The helmet of a toy robot has a bright stud at the nose, in the middle of its face.
- Seat: a round pocket in the black ABS helmet, 6.9 mm in bore and 2.0 mm deep, facing straight forward.
- From the middle of the pocket's floor a 2.3 mm hole leads through 1.1 mm of wall into the helmet. Behind the wall, 4 mm are free.
- It should stand 1 to 2 mm proud of the pocket's rim.
- Silver, with no mark of its making on any face that shows.
- Indoor use. Fingers touch it, but it carries no load.
- 100,000 a year.

The face has to be clean, so the first question is where the plastic enters. I put a peg on the back, 2 mm thick and 3 mm long. It passes through the hole and ends 1.9 mm behind the wall, so a pin gate on its end leaves its stub free and out of sight. The pocket, not the peg, centres the stud while the cement sets: the peg has 0.15 mm all round in its hole, no less than the head has in the pocket.

ABS suits: it takes silver paint, and cements well to the ABS helmet. The head is 6.6 mm across, which leaves 0.15 mm all round in the pocket, for paint and scatter. It is 3.2 mm high, so 1.2 mm stands proud. The rim is bevelled over the last millimetre, and the face rises 0.2 mm to the middle. Everything is round about one axis and tapers slightly away from the parting at the back of the head, so the mould needs no slide.

The model, in build123d:

```python
"""Nose stud. Its peg passes through the helmet, so that the gate on the peg's end stands free and out of sight."""

from build123d import *

NOSE_R = 3.3
NOSE_PEG_R, NOSE_PEG_L = 1, 3
profile = [(0, -NOSE_PEG_L), (NOSE_PEG_R - 0.25, -NOSE_PEG_L), (NOSE_PEG_R - 0.05, 0.4 - NOSE_PEG_L), (NOSE_PEG_R, 0), (NOSE_R, 0), (NOSE_R - 0.03, 2.2), (NOSE_R - 1, 3), (0, 3.2)]

with BuildPart() as part:
    with BuildSketch(Plane.XZ):
        Polygon(*profile, align=None)
    revolve(axis=Axis.Z)

result = part.part
```
